- Carries one clockwise motor of a mapping drone and hides its wiring. Two per aircraft, 200 a year.
- Datum: the motor's axis; distances run inward along the arm.
- Root: a split clamp, bore 20 mm, grips from 194 to 229 mm. An upright M3 bolt crosses it at 216 mm.
- Tip: the motor mount's sleeve, bore 20.1 mm, covers 23 to 43 mm and is bonded. An M3 bolt, parallel to the motor's axis, crosses it at 34.5 mm.
- The motor must lean 3° to the left, looking outward along the arm.
- A plug, made to suit the inside, is bonded into each end. Wires with connectors 3.6 mm across are drawn through.
- Load: 18.5 N of thrust and 0.37 N m of torque.
- Outdoors, with dew and drizzle.

Clamp and sleeve set the outside at 20 mm, so the wall is the real choice. With a bore of 18 mm the section modulus is 270 mm³, and full thrust at the clamp's edge gives 18.5 × 194 / 270 = 13 MPa. A thicker wall isn't needed for strength and would take room from the wires.

Phenolic laminate tube insulates the supply leads if they chafe. It is flexible: at 7 GPa the motor rises about 2.4 mm at full thrust, so the arm's vibration has to be tested.

The tube is sawn to 206 mm, from the sleeve's outer end at 23 mm to the clamp's inner end at 229 mm. Two 3.1 mm cross holes are drilled in a jig. The root hole is upright and the tip hole is turned 3° about the tube's axis. That angle alone sets the motor's lean, so clamp and mount can stay the same for both senses of rotation.

The part in FreeCAD (millimetres):

```python
"""Arm tube CW.  Its two cross holes set the motor's lean.

x runs outward from the motor's axis, so distances inward are negative; z is up."""

import FreeCAD as App
import Part
from FreeCAD import Vector

MOTOR_LEAN = 3  # about the arm, so that thrust helps the rotor's torque to yaw
ARM_D, ARM_BORE = 20, 18
ARM_ROOT, ARM_TIP = -229, -23
ROOT_BOLT_X, TIP_BOLT_X, TUBE_HOLE = -216, -34.5, 3.1

X_AXIS = Vector(1, 0, 0)


def rod(d, x0, x1):
    return Part.makeCylinder(d / 2, x1 - x0, Vector(x0, 0, 0), X_AXIS)


def cross_hole(x, lean=0):
    hole = Part.makeCylinder(TUBE_HOLE / 2, 2 * ARM_D, Vector(x, 0, -ARM_D))
    return hole.rotated(Vector(x, 0, 0), X_AXIS, lean)


turn = 1

tube = rod(ARM_D, ARM_ROOT, ARM_TIP).cut(rod(ARM_BORE, ARM_ROOT, ARM_TIP))
tube = tube.cut(cross_hole(ROOT_BOLT_X))
tube = tube.cut(cross_hole(TIP_BOLT_X, -turn * MOTOR_LEAN))

result = tube
Part.show(result)
```
